- Keeps the light of each LED in a robot's face apart, so that eyes and mouth appear as crisp dots.
- Datum: back of a smoked pane, an ellipse of 296 x 136 mm; x across, z up from its middle.
- The frame's ledge, about 5 mm wide round the pane's edge, lies 2.3 mm behind the pane. The part is held between the two. Pane and part lie in the frame's recess, an ellipse of 296.4 x 136.4 mm.
- LEDs on a board 10 mm behind the pane, spaced 6 mm across and 7 mm up. Each eye: rows of 4, 6, 8, 8, 8, 8, 6 and 4, centred at (±72, 2.5). Mouth: 20 LEDs in an arc from z = -30 down to -51.
- A light pipe of 4.2 mm for each LED enters from behind. All pipes of an eye are one piece, and their places scatter by about 0.3 mm.
- Pipe webs and LEDs need the rearmost 2.5 mm.
- Unlit, nothing may shine or show through the pane. 150 a year.

124 deep cells with thin walls, 150 times a year: sintered nylon makes them without a tool, and dyed black it swallows stray light.

The base is a plate of 2 mm, an ellipse of 295 x 135 mm. Between pane and ledge that leaves 0.15 mm for a bond line on either side. Behind the dots the plate thickens to 7 mm, so light cannot slip sideways to the next dot; the rearmost 2.8 mm stay free for webs and LEDs.

The cells are 5 mm across. A pipe of 4.2 mm then has 0.4 mm all round, more than the 0.3 mm scatter, which matters because all 52 pipes of an eye enter at once. Bigger cells would eat the walls: at 6 mm spacing, 5 mm cells leave 1.0 mm between neighbours. Round the outermost cells the thick field keeps at least 1.5 mm.

The outline lies 0.5 mm inside the pane's all round. With the pane's own outline, not every plate would go into the frame: the recess would leave 0.4 mm on the length, but sintering scatters by about 0.3%, which is 0.9 mm on 296 mm, so the longest plates would be 0.5 mm too long. At 295 mm the longest come out at 295.9 mm, and go in with 0.5 mm to spare. The plate is glued to the middle of the pane, and black glue fills the gap at the rim, so that the frame does not show there.

The model, in CadQuery:

```python
"""Dot mask. Black, right behind the pane, with a deep cell for each LED, so that no dot lights its neighbours.

Drawn lying down: y is up on the face, and z points forward to the pane. z = 0 is the mask's front, a bond line of 0.15 behind the pane's back.
"""

import cadquery as cq

SIDES = (1, -1)  # left, right
FACE_HALF = 148
FACE_HIGH = 68
RIM_PLAY = 0.5  # the outline lies so far inside the pane's, as sintering scatters by 0.9 on the length
DOT_D, DOT_X, DOT_Z = 5, 6, 7  # the dots and their pitches
MASK_T = 2
CELL_DEEP = 7
CELL_RIM = 2
EYE_X, EYE_Z, EYE_ROWS = 72, 2.5, (4, 6, 8, 8, 8, 8, 6, 4)
MOUTH_Z, MOUTH_ROWS = -30, ((4.5,), (3.5, 4.5), (0.5, 1.5, 2.5, 3.5), (0.5, 1.5, 2.5))  # columns to each side, from the top row down
EYE_DOTS = [(s * EYE_X + (k - (n - 1) / 2) * DOT_X, EYE_Z + (3.5 - row) * DOT_Z) for s in SIDES for row, n in enumerate(EYE_ROWS) for k in range(n)]
MOUTH_DOTS = [(c * DOT_X, MOUTH_Z - row * DOT_Z) for row, half in enumerate(MOUTH_ROWS) for c in sorted(s * h for s in SIDES for h in half)]


def dot_field(dots, grow):
    return cq.Sketch().push(dots).rect(DOT_X + grow, DOT_Z + grow).reset().clean()


mask = cq.Workplane("XY").ellipse(FACE_HALF - RIM_PLAY, FACE_HIGH - RIM_PLAY).extrude(-MASK_T)
cells = cq.Workplane("XY").placeSketch(dot_field(EYE_DOTS + MOUTH_DOTS, CELL_RIM)).extrude(-CELL_DEEP)
holes = cq.Workplane("XY").pushPoints(EYE_DOTS + MOUTH_DOTS).circle(DOT_D / 2).extrude(-CELL_DEEP)

result = mask.union(cells).cut(holes)
```
